When a solenoid lets go, the machine's spring draws its plunger out, and a cushion on each side of a flat 0.8 mm blade must end the travel after 10 mm. Measured back from the yoke's rear face with the plunger home, the cushions' 4 mm cross pin is at 15.5 mm; the rear face has an opening 3 mm wide and 13 mm high round the blade. An 8 mm steel washer with a 4.3 mm bore on the pin must not strike the yoke when 100 N is shared by the pair; they work in dry, slightly oily surroundings, the whole pin assembly passes a 16 mm square opening, and 200,000 are needed a year.

With the pin 15.5 mm behind the yoke and 10 mm to travel, the cushion's radius is settled at 5.5 mm. A plain ring does it, and it works whichever way it turns on the pin.

The ring is 3 mm thick. The blade's half-thickness puts it 0.4 to 3.4 mm from the middle, and the opening takes the first 1.5 mm, so 1.9 mm of its thickness faces solid yoke. The washer's edge lies 1.5 mm inside the rim, or 1.35 mm when its 4.3 mm bore has slid towards the yoke on the pin. That is all the squash allowed on a narrow contact, so the rubber must be hard: NBR of 90 Shore A, which also stands oil. I expect about 1 mm at 100 N, to be tested.

The bore is 4 mm, a close fit on the pin. The ring is pressed in a two-part mould that parts at mid-thickness, and its rim is rounded by 0.5 mm on both edges.

The model, in FreeCAD:

```python
"""Buffer, drawn about the pin's axis (Z), with one face at Z = 0; either face may lie on the blade."""

import FreeCAD as App
import Part
from FreeCAD import Vector

BUFFER_D, BUFFER_T, BUFFER_R = 11, 3, 0.5  # 90 Shore A; they stop the plunger before the washer meets the yoke
PIN_D = 4

disc = Part.makeCylinder(BUFFER_D / 2, BUFFER_T)
rims = [e for e in disc.Edges if isinstance(e.Curve, Part.Circle)]
disc = disc.makeFillet(BUFFER_R, rims)

pin_hole = Part.makeCylinder(PIN_D / 2, BUFFER_T + 2, Vector(0, 0, -1))
result = disc.cut(pin_hole)

Part.show(result)
```
